This is the shell of a small electric gripper on a robot arm; it hangs the works and 0.7 kg of grip load from an adapter, and 5,000 are needed a year. With heights below the arm's tool face, the adapter ends at 22 mm with a 35.9 mm pilot 2 mm high and four M4 threads at ±26 mm along the jaws' travel and ±7 mm across it; the works hang on a steel deck whose top lies at 66.5 mm, 98 mm long and 43.6 mm wide, with four M3 threads at ±45.5 and ±18.5 mm. Under the deck two sliding racks reach 22.5 mm to each side, between 75.9 and 83.5 mm down, and the deck's bent ends go down to 100 mm; a cable socket with an M8 thread must come out at one end, clear of the 77 mm adapter, and the fingers work below.

A thin box with bosses, made 5,000 times a year, suits die casting, and I shape it so that two die halves do it without slides. It is open below, with 1.2° of draft and 2.5 mm walls. At the bottom it measures 105 × 52 mm, which leaves the racks 0.5 mm at each side: tight, but no wider than needed.

The top is 68 mm long, and its ends slope down to the full length. One slope carries the socket in an 8 mm hole, so the plug points away from the adapter. The slopes also bring the four M3 heads within reach from above; their screws run down through corner bosses that end on the deck.

Each end has a window 44 mm wide and 26 high, open at the bottom. Its sides lean by 4°, so the die halves close on each other there without scraping. Pilot opening, socket hole and screw holes are machined, and the bare casting is tumbled smooth.

The part in OpenSCAD (millimetres):

```openscad
// Gripper housing.

$fn = 96;

DRAFT = 1.2;
CLEARANCE_3 = 3.4;
CLEARANCE_4 = 4.5;
ADAPTER_T = 22;
ADAPTER_PILOT = 36;
ADAPTER_SCREWS = [26, 7];
GRIP_L = 105;
GRIP_W = 52;
GRIP_TOP_L = 68;
GRIP_SLOPE = -46;
GRIP_BOTTOM = -100;
GRIP_WALL = 2.5;
GRIP_WINDOW = [44, 26];
SHUT_OFF = 4;  // the window's sides lean as the die's halves do where they meet
GRIP_SCREWS = [45.5, 18.5];
GRIP_SCREW_Z = -44.5;
DECK_Z = -66.5;
eps = 0.01;

// What draft takes off a diameter over a depth.
function taper(depth, draft = DRAFT) = 2 * depth * tan(draft);

module four_corners(p, z = 0) {
    for (i = [1, -1], j = [1, -1])
        translate([i * p[0], j * p[1], z]) children();
}

// A box with rounded corners and drafted sides, its size taken at z = 0.
module drafted_box(l, w, r, h, draft = DRAFT, below = 0) {
    hull()
        four_corners([l / 2 - r, w / 2 - r], -below)
            cylinder(h = h + below,
                     r1 = r + taper(below, draft) / 2,
                     r2 = r - taper(h, draft) / 2);
}

// The plane of a sloping shoulder, z outward, its origin in the middle.
module grip_slope(side) {
    top = GRIP_TOP_L / 2;
    low = (GRIP_L - taper(GRIP_SLOPE - GRIP_BOTTOM)) / 2;
    translate([side * (top + low) / 2, 0, (GRIP_SLOPE - ADAPTER_T) / 2])
        rotate([0, side * atan2(-ADAPTER_T - GRIP_SLOPE, low - top), 0])
            children();
}

// The gripper's box with its sloping shoulders; with a wall, the room inside less the screw bosses.
module grip_body(wall = 0) {
    difference() {
        translate([0, 0, GRIP_BOTTOM])
            drafted_box(GRIP_L - 2 * wall, GRIP_W - 2 * wall, 4.5 - wall,
                        -ADAPTER_T - wall - GRIP_BOTTOM,
                        below = wall > 0 ? eps : 0);
        for (side = [1, -1])
            grip_slope(side)
                translate([-30, -30, -wall]) cube([60, 60, 20]);
        if (wall > 0)
            four_corners([for (v = GRIP_SCREWS) v + 3], DECK_Z)
                drafted_box(12.6, 12.6, 3.3, 45, -DRAFT);
    }
}

module grip_windows() {
    w = GRIP_WINDOW[0] / 2;
    h = GRIP_WINDOW[1];
    low = w + eps * tan(SHUT_OFF);
    high = w - h * tan(SHUT_OFF);
    translate([0, 0, GRIP_BOTTOM])
        rotate([90, 0, 90])
            linear_extrude(height = GRIP_L + 6, center = true)
                polygon([[-low, -eps], [low, -eps], [high, h], [-high, h]]);
}

module housing() {
    difference() {
        grip_body();
        grip_body(GRIP_WALL);
        grip_windows();

        translate([0, 0, -ADAPTER_T]) {
            translate([0, 0, -4])
                cylinder(h = 4 + eps, d = ADAPTER_PILOT);
            translate([0, 0, -0.5])
                cylinder(h = 0.5 + eps, r1 = ADAPTER_PILOT / 2, r2 = ADAPTER_PILOT / 2 + 0.5 + eps);
        }
        four_corners(ADAPTER_SCREWS, -ADAPTER_T - 4)
            cylinder(h = 4 + eps, d = CLEARANCE_4);
        four_corners(GRIP_SCREWS, GRIP_SCREW_Z)
            cylinder(h = 15, r = 3);
        four_corners(GRIP_SCREWS, DECK_Z - 1)
            cylinder(h = GRIP_SCREW_Z - DECK_Z + 1 + eps, d = CLEARANCE_3);
        grip_slope(-1)
            translate([0, 0, -4]) cylinder(h = 4 + eps, r = 4);
    }
}

housing();
```
